This part hangs a toy's leg plate on its crank. Pupils push it through the crank by hand; the leg then goes on, and a soft collar keeps it there.

Measure from the crank's inner face, where the part enters:
- 0 to 5 mm: crank, bored 2.95 mm with a 0.3 mm lead-in (3.55 mm wide at the mouth), narrowing to 2.8 mm over the last 1.5 mm
- 5.25 to 7.75 mm: plywood leg plate with a 3.3 mm hole, turning on your part at 100 rpm
- from 8 mm: collar, 3.5 mm long, bore 1.9 mm with a 0.3 mm lead-in

The collar must stop at 8 mm by itself, since a collar pushed too far would clamp the leg. The part mustn't pull through the crank. A leaning child can load the leg with 32 N here. Indoor use, 120,000 a year.

A headed pin with one step does all of it, and cold heading makes that in C10C wire without chips. Nickel plating gives the plywood a smooth, rust-free surface to run on.

The 4 × 0.7 mm head stops against the crank. Its rounded edge leaves a flat of 3.6 mm, which only just spans the 3.55 mm mouth; a hard push may dent the crank there, but the head is far too wide to follow through the 2.95 mm bore. The shank is 2.9 mm, so it is 0.1 mm tight in the crank's narrow land and has 0.4 mm of play in the leg. It runs for 7.8 mm, past the leg plate, then drops to 2 mm through a 45° cone. The cone seats in the collar's lead-in and stops it at 8 mm, leaving the leg 0.25 mm free on each side. The same cone guides the leg plate on to the shank.

The 2 mm tip ends at 13 mm, 1.5 mm beyond the collar, with a 0.3 mm chamfer.

The model, in FreeCAD:

```python
"""Crank pin. The head bears on z = 0; the shank sits in the crank and runs in the leg plate. Its step leads the plate on and stops the collar."""

import FreeCAD as App
import Part
from FreeCAD import Vector

PLY = 2.5
BODY_GAP = 37.5  # between the body plates
SHAFT_D = 2
SHANK_D = 2.9  # from the head to the step that stops the collar
PRESS = 0.1  # by which a moulded bore is under its steel
END_PLAY = 0.25  # at each thrust face
LEAD_IN = 0.3
PIN_L = 13
PIN_HEAD_D = 4
PIN_HEAD_H = 0.7
PIN_HEAD_R = 0.2
CRANK_L = 11
ARM_T = 4
EYE_RISE = 1  # the eye stands proud, so that the leg plate sweeps clear of arm and hub
BODY_IN = BODY_GAP / 2
BODY_OUT = BODY_IN + PLY
CRANK_IN = BODY_OUT + END_PLAY
CRANK_OUT = CRANK_IN + CRANK_L
LEG_IN = CRANK_OUT + END_PLAY
EYE_T = ARM_T + EYE_RISE
PIN_COLLAR_AT = LEG_IN + PLY + END_PLAY
PIN_STEP = (SHANK_D - SHAFT_D) / 2  # a cone of 45 degrees that seats in the collar's lead-in
PIN_SHANK_L = PIN_COLLAR_AT - CRANK_OUT + EYE_T + LEAD_IN - PRESS / 2 - PIN_STEP


def rims(part, diameter):
    """The round edges of that diameter."""
    return [e for e in part.Edges if isinstance(e.Curve, Part.Circle) and abs(2 * e.Curve.Radius - diameter) < 1e-3]


shaft = Part.makeCylinder(SHAFT_D / 2, PIN_L)
shaft = shaft.makeChamfer(LEAD_IN, [e for e in shaft.Edges if e.CenterOfMass.z > PIN_L - 1e-3])
shank = Part.makeCylinder(SHANK_D / 2, PIN_SHANK_L)
step = Part.makeCone(SHANK_D / 2, SHAFT_D / 2, PIN_STEP, Vector(0, 0, PIN_SHANK_L))
head = Part.makeCylinder(PIN_HEAD_D / 2, PIN_HEAD_H, Vector(0, 0, -PIN_HEAD_H))
pin = shaft.multiFuse([shank, step, head]).removeSplitter()
pin = pin.makeFillet(PIN_HEAD_R, rims(pin, PIN_HEAD_D))

result = pin
Part.show(result)
```
